- Holds the rims of two flat springs apart inside a gas valve and lets the gas in between them.
- It sits in a 12 mm bore, at any angle of rotation. Datum: its lower end.
- The springs' hubs are held 4.0 mm apart by another spacer, 5 mm across, on the same axis.
- Each spring's rim is gripped outside a 10.5 mm circle. The arms inside that circle bend by up to 0.27 mm.
- Gas arrives through a 2.8 mm hole in the bore's wall, centred 2.2 mm above the datum. It leaves through the lower spring.
- The orifice that follows has 0.28 mm²; the way in should be at least five times that.
- The whole stack is clamped along its axis. Dry gas, 0.4 MPa.

Both springs must lie flat together, so this ring is 4.0 mm long, the same as the spacer between their hubs. It is turned from stainless 303 and is 11.96 mm across, to slide into the bore.

Nothing fixes its angle, so a hole in the ring might not meet the hole in the wall. A groove round the outside, 1.6 mm wide and 10.4 mm in diameter at its floor, leads the gas to two opposite 1.5 mm holes. At the worst angle the gas takes both halves of the groove: 2 x 0.8 x 1.6 = 2.6 mm², nine times the orifice.

Each end is recessed 0.5 mm deep up to a 10.5 mm circle. The spring is gripped only on its rim, and its arms can bend 0.27 mm without touching. Between the recesses the bore is 8.5 mm, well clear of the hub spacer.

The model, in build123d:

```python
"""Rim spacer. Spaces the springs' rims; the gas runs round its waist and in through two holes."""

from build123d import *

CUT = Mode.SUBTRACT
POINT = 0.3
CAGE_BORE = 12
CHAMBER_D = 10.5
LEAF_ROOM = 0.5
CAGE_D, CAGE_IN, CAGE_LONG, CAGE_WAIST, CAGE_HOLE = CAGE_BORE - 0.04, 8.5, 4, (10.4, 1.6), 1.5


def turned(profile, plane=Plane.XY, mode=Mode.ADD):
    """Revolves a half section of (diameter, z) about the plane's normal."""
    with BuildSketch(Plane(plane.origin, x_dir=plane.x_dir, z_dir=-plane.y_dir)) as section:
        Polygon(*[(d / 2, z) for d, z in profile], align=None)
    revolve(section.sketch, Axis(plane.origin, plane.z_dir), mode=mode)


def bore(at, into, *steps, point=False):
    """Cuts a stepped hole of (diameter, depth), flat at its floor or ending in a drill's point."""
    profile, top = [(0, 0)], 0
    for d, deep in steps:
        profile += [(d, top), (d, deep)]
        top = deep
    turned(profile + [(0, top + point * POINT * d)], Plane(at, z_dir=into), CUT)


def span(width, middle=0):
    return middle - width / 2, middle + width / 2


waist, wide = CAGE_WAIST
low, high = span(wide, CAGE_LONG / 2)
with BuildPart() as p:
    turned([(CAGE_IN, 0), (CAGE_D, 0), (CAGE_D, low), (waist, low), (waist, high), (CAGE_D, high), (CAGE_D, CAGE_LONG), (CAGE_IN, CAGE_LONG)])
    for z, way in ((0, 1), (CAGE_LONG, -1)):
        bore((0, 0, z), (0, 0, way), (CHAMBER_D, LEAF_ROOM))
    bore((0, -CAGE_D / 2, CAGE_LONG / 2), (0, 1, 0), (CAGE_HOLE, CAGE_D))

result = p.part
```
